A screened motor cord enters a small spindle through a screwed gland, and a pull on it must never reach the solder joints inside. The part that grips the cord sits round its 7 mm polyurethane jacket, which is 1.2 mm thick over the screen, and rests on a shoulder in the gland's body, where the bore steps from 7.2 to 8.5 mm. From that shoulder outward, the gland's nut presents a cone of 20 degrees a side, 7.9 mm wide at 2.38 mm and narrowing to 7.2 mm at 3.34 mm, with 0.2 mm of tightening travel left; an O-ring further out keeps coolant away, the spindle rides on a fast slide, and 1,500 are needed a year.

I use a slit ring with a cone on its outer end. Tightening the nut closes it on the jacket, and a pull on the cord draws it further into the nut's cone, so it grips harder.

The ring is 3.2 mm long and 8.2 mm outside, which leaves 0.15 mm a side in the body. Its cone has the nut's 20 degrees and narrows to 7.3 mm, so the two bear on a surface and not on an edge.

Inside, a 0.8 mm wide tooth at each end is bored 6.6 mm. The teeth press 0.2 mm into the jacket, well short of the screen at 1.2 mm. Between them the bore is 7 mm.

The 1 mm slit lets the diameter close by 1 / π = 0.32 mm. The nut's last 0.2 mm of travel asks for 2 × 0.2 × tan 20° = 0.15 mm, so the slit does not shut first.

Brass C360 turns cleanly from bar at this size, and the slit is one saw cut. Behind the O-ring it needs no plating.

The part in OpenSCAD (millimetres):

```openscad
// Cord clamp. A slit ring that the gland nut's cone holds shut on the jacket; a pull on the cord draws it tighter.

$fn = 96;
eps = 0.01;

cord_d = 7;
clamp_d = 8.2;
clamp_tip_d = 7.3;
clamp_l = 3.2;
clamp_cone = 20;
clamp_slit = 1;
clamp_bore = cord_d - 0.4;
clamp_tooth = 0.8;  // two teeth bite into the jacket
clamp_slope = 2 * tan(clamp_cone);

// Revolves an outline of [diameter, z], closed along the axis.
module turned(outline) {
    rotate_extrude()
        polygon([
            [0, outline[0][1]],
            for (p = outline) [p[0] / 2, p[1]],
            [0, outline[len(outline) - 1][1]]
        ]);
}

module bore(d, start, end) {
    translate([0, 0, start])
        cylinder(d = d, h = end - start);
}

clamp_outline = [
    [clamp_d, 0],
    [clamp_d, clamp_l - (clamp_d - clamp_tip_d) / clamp_slope],
    [clamp_tip_d, clamp_l]
];

module clamp() {
    difference() {
        turned(clamp_outline);
        bore(clamp_bore, -eps, clamp_l + eps);
        bore(cord_d, clamp_tooth, clamp_l - clamp_tooth);
        translate([0, -clamp_slit / 2, -eps])
            cube([clamp_d, clamp_slit, clamp_l + 2 * eps]);
    }
}

clamp();
```
